I need the pressure wall of an inline gas purifier, 2,000 a year. Take the lower end as datum. The outside sits in a clamp for 88.9 mm pipe. A flat cap closes each end, at 0 and at 205.6 mm. Each cap has an 88.9 mm rim that lies on the end face and a register 1.2 mm long, which we'll turn 0.1 mm smaller than your bore. Felt discs and a sprung ring also seat on the bore and will be made to it, anywhere along the length. The bore must be at least 84 mm, for flow and carbon volume. Inside is very clean dry gas at up to 10 bar and 50 °C, with one bake at 150 °C. The wall must not shed particles or hold moisture. Both end joints have to pass a helium leak test.

The outside is a standard pipe size, so I start from 88.9 × 3 pipe in 316L, which welds cleanly and takes an electropolish. It is sawn, faced, bored from both ends and honed.

The wall finishes at 2 mm and the bore at 84.9 mm. Pipe of 3 mm can come 12.5% thin, about 2.6 mm, so 2 mm leaves roughly 0.6 mm to clean up. Pressure alone would allow less: 1.0 × 86.9 / (2 × 2) = 22 MPa.

The bore is held to H9 along its length, because the registers, felts and ring all use it, and is finished to Ra 0.25 µm against particles and moisture. The ends are plain and square at 205.6 mm, so the caps can be welded on without filler. There are no grooves or steps where gas could linger.

The part in build123d (millimetres):

```python
"""Shell."""

from build123d import *

BODY_D = 88.9
BODY_L = 208
WALL = 2
BODY_BORE = BODY_D - 2 * WALL
CAP_RIM = 1.2  # this lip melts into the corner weld, which is blended flush
SHELL_L = BODY_L - 2 * CAP_RIM

with BuildPart() as shell:
    with BuildSketch():
        Circle(BODY_D / 2)
        Circle(BODY_BORE / 2, mode=Mode.SUBTRACT)
    extrude(amount=SHELL_L)

result = shell.part
```
